Without this key in place, the mower must not run. The owner pulls it out before touching the blades. It carries a bought magnet, 6 mm across and 8 mm long, which a sensor below the panel reads through the plastic.

The datum is the floor of the key's pocket. The pocket is 9 mm deep and narrows from 22 to 8 mm over a length of 17 mm. From its floor a blind round socket goes down 12.2 mm, 9.1 mm across at the bottom and slightly wider at the top; its centre is midway along the pocket. The pocket's broad end has no wall: it opens into the deeper well of the height knob, which takes up to 3 mm off the floor there. The magnet belongs at the bottom of the socket. A lid closes just over the panel, so nothing may stand out of the pocket.

Fingers, possibly gloved, must find the key at once and pull it straight up. Sun and rain reach it when the lid is open. 20,000 a year.

The key has three jobs: carry the magnet low, fit one way and offer a grip. One ASA moulding does them all; ASA stands sunlight, and its yellow is in the material.

The stem is 12 mm long and 8.8 mm across at its tip, which leaves 0.3 mm of play in the socket. The magnet is glued into the tip, against a ledge. Above the ledge a narrower core hole keeps the stem from being a thick lump.

Glue alone is not enough. If it lets go, a magnet that nothing else holds stays in the socket when the key is pulled, and the mower can run without its key. The magnet's hole is therefore 8.8 mm deep, so that a rim stands 0.8 mm past the magnet. With the magnet in, a hot punch forms this rim over its edge, 0.5 mm inward all round. The punch is a ring that keeps off the magnet, which heat would weaken, and it encloses the tip, so that the stem grows no thicker. The program draws the rim as moulded, still straight.

The magnet sits 1 mm above the socket's floor, 0.8 mm higher than if it were flush with the tip. The designer of the sensor's board is asked to set the sensor for that.

The head is a 2.6 mm plate that follows the pocket's taper. On it stands a fin about 2.5 mm thick. It rises to 7.4 mm at the broad end, where the fingers have most room, and falls to 5.7 mm at the narrow end. It thus stays below the panel and the closed lid.

CAD program (CadQuery, mm):

```python
"""Safety key."""

import math
import cadquery as cq


def flare(z0, z1, draft):
    return abs(z1 - z0) * math.tan(math.radians(draft))


MAGNET_D = 6
LONG_MAGNET_H = 8
MAGNET_RIM = 0.8  # stands past the magnet, and is formed hot over its edge once it is in
KEY_HEAD = [(-8, -10), (8, -3.5), (8, 3.5), (-8, 10)]


def head_outline(inset):
    """The rounded outline of the head, set inward by inset."""
    corners = cq.Wire.makePolygon([cq.Vector(x, y, 0) for x, y in KEY_HEAD], close=True)
    return (
        cq.Sketch()
        .face(corners.offset2D(-inset, "intersection")[0])
        .vertices("<X").fillet(1.5 - inset)
        .reset()
        .vertices(">X").fillet(2.5 - inset)
        .reset()
    )


head = (
    cq.Workplane("XY")
    .placeSketch(
        head_outline(0.1 - flare(2.6, 0, 2)),
        head_outline(0.1).moved(cq.Location(cq.Vector(0, 0, 2.6))),
    )
    .loft(ruled=True)
)

# The grip, thinner towards its top
foot = 1.2 + flare(9, 0, 2)
taper = (
    cq.Workplane("YZ")
    .polyline([(-foot, 0), (foot, 0), (1.2, 9), (-1.2, 9)])
    .close()
    .extrude(9, both=True)
)
grip = (
    cq.Workplane("XZ")
    .polyline([(-7.5, 1), (7.5, 1), (7, 5.5), (-7, 7.6)])
    .close()
    .extrude(3, both=True)
    .faces(">Z").edges("|Y").fillet(1.5)
    .intersect(taper)
)

post = (
    cq.Workplane("XZ")
    .polyline([(0, -12), (8.8 / 2, -12), (8.8 / 2 + flare(-12, 0.5, 0.6), 0.5), (0, 0.5)])
    .close()
    .revolve(360, (0, 0, 0), (0, 1, 0))
)

# The magnet's drafted hole with a lead-in, d across at half its depth, and a narrower hole above it
floor = -12 + MAGNET_RIM + LONG_MAGNET_H
d = MAGNET_D + 0.12
more = flare(floor, -12, 0.55) / 2
bore = (
    cq.Workplane("XZ")
    .polyline([
        (0, 0),
        (4.4 / 2, 0),
        (4.4 / 2 + flare(0, floor, 1), floor),
        (d / 2 - more, floor),
        (d / 2 + more, -12 + 0.4),
        (d / 2 + more + 0.4, -12),
        (0, -12),
    ])
    .close()
    .revolve(360, (0, 0, 0), (0, 1, 0))
)

result = head.union(grip).union(post).cut(bore)
```
